Design the lower nose cover of a driverless warehouse truck. In mm, x runs from the steering axis to the rear, y from the centre line, z from the floor.

- It stands over a floor plate whose top is at z 40. A bumper runs round that plate; its inner face is at x -296 on the centre line.
- The body's side plates begin at x -16, with outer faces at y ±400.
- An upper cover ends above it. That edge falls from z 338 at x -17 to z 282 at x -158.
- Two safety scanners stand inside at x -174, y ±160, on feet 80 square. Their windows, z 98 to 132, must see from straight ahead to 95 degrees outward.
- Behind them, a steel guard keeps hands from the drive wheel and the steering gears. Its front is at x -151 between the scanners, to y ±90; from there it slants back behind their feet, to x -62 at y ±222.
- Four M6 fixings with 11 sleeves: x -36, z 92 and 294, both sides.
- It takes knocks from shoes, but no load. It must come off for service.
- 300 a year.

A large, curved shell at 300 a year suits vacuum forming: ABS with a 3 wall, then trimmed and slotted on a router. In plan it widens all the way from the nose to its rear edge, so part and tool separate along x without undercuts.

Low down, the nose reaches to about x -231, which takes in the scanners' feet. Above them it draws back to x -158 to meet the upper cover.

One slot serves both scanners. It is 670 wide and 62 high, centred at z 120. Its ends wrap round the corners to y ±335, just behind the scanners, which gives the 95 degrees. Its corners have a radius of 16. A hand fits through it, so the truck must not run without the guard behind.

The lower edge stays 1 above the floor plate, the upper edge 1.5 below the other cover, and the rear edge ends at x -17, 1 before the side plates. The four 13 holes leave 1 round the sleeves, so the plastic can expand.

The part in build123d (millimetres):

```python
"""Skirt."""

import math
from functools import cache
from itertools import accumulate
from build123d import *

SIDES = (-1, 1)
FLOOR_Z, FLOOR_T = 30, 10
SHELF_Z, SHELF_T = 346, 15
LUG_X = -36
LUG_HOLE = 52
SLEEVE_HOLE = 13
FLOOR_TOP = FLOOR_Z + FLOOR_T
SHELF_TOP = SHELF_Z + SHELF_T
WALL, FULLNESS, WIDEST_X, TOP_RISE, HEM_RISE = 3, 3, 55, 0.05, 0.4
NOSE_ROWS = (((200, -163, 403, 0), (288, -163, 403, HEM_RISE)), ((302, -157, 403.5, HEM_RISE),), ((341, -157, 403.5, 0.33),),
             ((356, -163, 403, 0.33),), ((480, -159, 402, 0.2), (660, -144, 401, 0.1), (868, -116, 399, 0)),
             ((892, -108, 392, 0.025), (908, -94, 378, TOP_RISE), (915, -70, 356, TOP_RISE)))
SKIRT_ROWS = (((0, -232, 402, 0), (186, -228, 402, 0)), ((218, -202, 402.5, 0), (248, -168, 404, 0)),
              ((272, -158, 404.5, 0),), ((380, -158, 404.5, TOP_RISE),))
HEM_CORNER = (-17, 338)
CUT = Mode.SUBTRACT
ON_FLOOR = (Align.CENTER, Align.CENTER, Align.MIN)


def polar(r, angle):
    return r * math.cos(math.radians(angle)), r * math.sin(math.radians(angle))


def outline(points, plane=Plane.XY):
    """A closed sketch; a third number rounds that corner."""
    with BuildSketch(plane, mode=Mode.PRIVATE) as sketch:
        turn = sum(a[0] * b[1] - a[1] * b[0] for a, b in zip(points, points[1:] + points[:1]))
        Polygon(*[p[:2] for p in (points if turn > 0 else points[::-1])], align=None)
        for x, y, r in (p for p in points if len(p) == 3):
            fillet(sketch.vertices().sort_by_distance((x, y, 0))[0], r)
    return sketch.sketch


def block(x0, x1, y0, y1, z0, z1, r=0, mode=Mode.ADD):
    corners = [(x, y, r) if r else (x, y) for x, y in ((x0, y0), (x1, y0), (x1, y1), (x0, y1))]
    extrude(outline(corners, Plane.XY.offset(z0)), z1 - z0, mode=mode)


def rod(d, z0, z1, spots=((0, 0),), plane=Plane.XY, mode=Mode.ADD):
    with Locations(*[plane.location * Pos(x, y, z0) for x, y in spots]):
        Cylinder(d / 2, z1 - z0, align=ON_FLOOR, mode=mode)


def holes(d, z0, z1, spots=((0, 0),), plane=Plane.XY):
    rod(d, z0, z1, spots, plane, CUT)


@cache
def skin(bands, wall=0):
    """The body lofted through its rows; with wall, the room inside it."""
    grid, count = [], 25
    for z, nose, half, rise in sum(bands, ()):
        rays = [polar(1, 180 * k / (count - 1) - 90) for k in range(count)]
        plan = [(c / q, s / q) for c, s in rays for q in [(abs(c) ** FULLNESS + abs(s) ** FULLNESS) ** (1 / FULLNESS)]]
        grid.append([Vector(WIDEST_X - (WIDEST_X - nose) * c, half * s, z + rise * (WIDEST_X - nose) * (1 - c)) for c, s in plan])
    wires = []
    for i, row in enumerate(grid):
        points = []
        for k, p in enumerate(row):
            along = row[min(k + 1, count - 1)] - row[max(k - 1, 0)]
            below = along.cross(p - grid[i - 1][k] if i else Vector(0, 0, 1)).normalized()
            above = (along.cross(grid[i + 1][k] - p) if row is not grid[-1] else Vector(TOP_RISE, 0, -1)).normalized()
            points.append(p + ((below + above) / (1 + below.dot(above)) if i else below) * wall)
        wires.append(Wire([Edge.make_spline(points, parameters=list(range(count))), Edge.make_line(points[-1], points[0])]))
    ends = list(accumulate(map(len, bands)))
    faces = [face for a, b in zip([1, *ends], ends) for face in Shell.make_loft(wires[a - 1:b]).faces()]
    return Solid(Shell([*faces, Face(wires[0]), Face(wires[-1])]))


def on_skin(body, start, way, upright=False):
    """The tangent plane where a ray meets a body: z out of it, x up along it."""
    point, normal = min(body.find_intersection_points(Axis(start, way)), key=lambda hit: (hit[0] - Vector(start)).length)
    normal = Vector(normal.X, normal.Y, 0 if upright else normal.Z).normalized()
    return Plane(point, Vector(0, 0, 1) - normal * normal.Z, normal)


LOW_FIXINGS, HIGH_FIXINGS, NOSE_FIXINGS = (
    [on_skin(skin(rows), (LUG_X, s * 500, z), (0, -s, 0), upright=True) for s in SIDES]
    for rows, z in ((SKIRT_ROWS, FLOOR_TOP + LUG_HOLE), (SKIRT_ROWS, SHELF_Z - LUG_HOLE), (NOSE_ROWS, SHELF_TOP + LUG_HOLE)))
HEM = Plane((HEM_CORNER[0], 0, HEM_CORNER[1]), (0, 1, 0), (HEM_RISE, 0, -1))  # the upper cover's lower edge
SKIRT_GAP = 1.5
SLOT_Z, SLOT_W, SLOT_H, SLOT_R = 120, 670, 62, 16  # the safety scanners see to 95 degrees outward through this slot

with BuildPart() as skirt:
    add(skin(SKIRT_ROWS))
    add(skin(SKIRT_ROWS, WALL), mode=CUT)
    block(-300, HEM_CORNER[0], -500, 500, FLOOR_TOP + 1, 400, mode=Mode.INTERSECT)
    with BuildSketch(HEM.offset(SKIRT_GAP)):
        Rectangle(1000, 800)
    extrude(amount=-300, mode=CUT)
    with BuildSketch(Plane.YZ):
        with Locations((0, SLOT_Z)):
            RectangleRounded(SLOT_W, SLOT_H, SLOT_R)
    extrude(amount=-300, mode=CUT)
    for plane in LOW_FIXINGS + HIGH_FIXINGS:
        holes(SLEEVE_HOLE, -8, 2, plane=plane)

result = skirt.part
```
